- The wet half of a button-shaped, oil-filled temperature sensor in a washing machine's tub.
- Datum: sensor axis, and the plane where both halves meet.
- Dry half: outer diameter 32 mm, flat on the datum plane from 29 mm outward; joined oil-tight there. Its deepest ring comes 1.7 mm below the plane at radius 9 mm.
- Grommet: grips the 32 mm rim.
- Oil space with the dry half: about 1 cm³.
- Inside pressure up to 2 bar. Any bulging is lost from the reading: the oil grows only 1 mm³ per kelvin.
- Environment: hot wash water with detergent, up to 100 °C.
- Quantity: 300,000 a year.

Hot detergent outside and a sealed joint at the rim lead to stainless 304, 0.5 mm thick, blanked and drawn in one shallow step.

The cup is 3.35 mm deep outside. That leaves 1.2 mm of oil under the dry half's deepest ring and gives the 1 cm³ together with it. The wall leans at about 55 degrees with 1.2 mm inside radii, which keeps the draw easy. The rim is flat from a radius of about 13.4 mm to 16 mm, so it covers the whole mating face for the weld.

The wet face is plain and flat, about 20 mm across. Taken as a clamped disc at 2 bar, it sees 0.75 × 0.2 × 9.85²/0.5² = 58 MPa and bulges by about 0.013 mm. That swallows some 1.4 mm³ of oil, or 1.4 K. The steady part of this goes into the calibration.

CAD program (CadQuery, mm):

```python
"""Sensor cup."""

import math

import cadquery as cq

SENSOR_D = 32
SHELL_T = 0.5
CUP_BEND = 1.2
CUP_RINGS = [(0, -3.1), (10.6, -3.1), (12.6, -SHELL_T / 2), (SENSOR_D / 2, -SHELL_T / 2)]

points = CUP_RINGS
thickness = SHELL_T
radius = CUP_BEND

(x0, z0), (x1, z1), (x2, z2), (x3, z3) = points
half = thickness / 2
outer = radius + thickness

# Both bends turn by the slope of the wall
slope = math.atan2(z2 - z1, x2 - x1)
setback = (radius + half) * math.tan(slope / 2)
low_x, low_z = x1 - setback, z1 + radius + half  # centre of the lower bend
top_x, top_z = x2 + setback, z2 - radius - half  # centre of the upper bend


def low_bend(r):
    """Where the lower bend, at radius r, meets the sloping wall."""
    return (low_x + r * math.sin(slope), low_z - r * math.cos(slope))


def top_bend(r):
    """Where the upper bend, at radius r, meets the sloping wall."""
    return (top_x - r * math.sin(slope), top_z + r * math.cos(slope))


result = (
    cq.Workplane("XZ")
    # underside, from the axis out to the rim
    .moveTo(x0, z0 - half)
    .lineTo(low_x, z1 - half)
    .tangentArcPoint(low_bend(outer), relative=False)
    .lineTo(*top_bend(radius))
    .tangentArcPoint((top_x, z2 - half), relative=False)
    .lineTo(x3, z3 - half)
    # upper side, back to the axis
    .lineTo(x3, z3 + half)
    .lineTo(top_x, z2 + half)
    .tangentArcPoint(top_bend(outer), relative=False)
    .lineTo(*low_bend(radius))
    .tangentArcPoint((low_x, z1 + half), relative=False)
    .lineTo(x0, z0 + half)
    .close()
    .revolve(360, (0, 0, 0), (0, 1, 0))
)
```
